Between a robot's tool face and its welding torch sits this part, which must keep the torch's 35 V, 350 A circuit out of the robot. The tool face is zero, with positions from its centre: it is 160 mm across, with an 80 mm H7 recess 8 mm deep, six M10 threads on a 125 mm circle, and a 10 mm pin on the same circle that stands out by 12 mm. On the other side a collision sensor, 74 mm across, is held by four M5 × 16 screws on a 62 mm circle through its 5 mm flange. It has a 16 mm pilot 3 mm long, and a slot for a 4 mm pin at a radius of 31 mm. Sensor, holder and torch weigh about 2 kg. Heat, spatter and dust are normal there. The run is 1,000 a year.

The part has to insulate and still hold threads and fits, so it is a disc of phenolic laminate. It machines cleanly and bears heat better than common plastics. Turning gives the disc and its pilot in one setting; the holes follow on the mill.

A pilot of 79.96 mm, 6 mm long, centres it in the recess. The disc is 166 mm across and 17 mm thick. Two sets of screws must never meet through it. The M10 heads lie on washers in 21 mm sinks, 12.5 mm deep, whose edges stay 15 mm from the sensor. The sensor's M5 screws reach 11 mm into threads 13 mm deep, where disc and pilot together are 23 mm thick. The robot's 10 mm pin ends 5 mm below the outer face.

A 16 mm bore, 4 mm deep, centres the sensor, and a pressed 4 mm pin sets its angle, so a torch returns to its place after a change. With only 2 kg to carry, the 4.5 mm of laminate left under the M10 washers is enough.

The model, in CadQuery:

```python
"""Tool adapter."""

from math import radians, tan
import cadquery as cq

TAP_RUN_OUT = 2  # pitches of core hole under a blind thread
DRILL_POINT = 140
EDGE = 0.5  # chamfer of turned edges and of the mouths of seats and reamed holes
SLIP = 0.04
DOWEL_D = 10
FLANGE_CIRCLE = 125
FLANGE_RECESS_D = 80
ADAPTER_D = 166
ADAPTER_T = 17  # of laminate: it insulates the torch from the robot, and the sensor's screws don't reach through it
SPIGOT_T = 6
SINK_D, SINK_DEPTH = 21, 12.5
SCREW_CLEARANCE = 11
TAP_CIRCLE = 62
TAP_D, TAP_PITCH, TAP_DEPTH = 5, 0.8, 13
TOOL_PILOT, TOOL_PIN = (16, 3), (4, 10)
CLOCK_DEPTH = 6

# Turned body
spigot = (
    cq.Workplane("XY")
    .circle((FLANGE_RECESS_D - SLIP) / 2)
    .extrude(-SPIGOT_T)
    .faces("<Z").edges().chamfer(EDGE)
)
adapter = (
    cq.Workplane("XY")
    .circle(ADAPTER_D / 2)
    .extrude(ADAPTER_T)
    .edges("%CIRCLE").chamfer(EDGE)
    .union(spigot)
)

# Pilot seat
adapter = (
    adapter.faces(">Z").workplane(origin=(0, 0, ADAPTER_T))
    .hole(TOOL_PILOT[0], TOOL_PILOT[1] + 1)
    .faces(">Z").edges(cq.selectors.RadiusNthSelector(0)).chamfer(EDGE)
)

# Flange screws, and the reamed holes for the dowel and the tool's pin
adapter = (
    adapter.faces(">Z").workplane(origin=(0, 0, ADAPTER_T))
    .polarArray(FLANGE_CIRCLE / 2, 30, 360, 6)
    .cboreHole(SCREW_CLEARANCE, SINK_D, SINK_DEPTH)
    .faces(">Z").workplane(origin=(FLANGE_CIRCLE / 2, 0, ADAPTER_T))
    .cskHole(DOWEL_D, DOWEL_D + 2 * EDGE, 90)
    .faces(">Z").workplane(origin=(TAP_CIRCLE / 2, 0, ADAPTER_T))
    .cskHole(TOOL_PIN[0], TOOL_PIN[0] + 2 * EDGE, 90, CLOCK_DEPTH)
    .faces(">Z").workplane(origin=(TAP_CIRCLE / 2, 0, ADAPTER_T))
    .hole(TOOL_PIN[0] - 0.2, CLOCK_DEPTH + 1)
)

# Threads are plain, at the major diameter
core = (TAP_D - TAP_PITCH) / 2
core_depth = TAP_DEPTH + TAP_RUN_OUT * TAP_PITCH
tap = (
    cq.Workplane("XZ", origin=(TAP_CIRCLE / 2, 0, ADAPTER_T))
    .polyline([
        (0, 1),
        (TAP_D / 2, 1),
        (TAP_D / 2, -TAP_DEPTH),
        (core, -TAP_DEPTH),
        (core, -core_depth),
        (0, -core_depth - core / tan(radians(DRILL_POINT / 2))),
    ])
    .close()
    .revolve(360, (0, 0), (0, 1))
)
for angle in (45, 135, 225, 315):
    adapter = adapter.cut(tap.rotate((0, 0, 0), (0, 0, 1), angle))

result = adapter
```
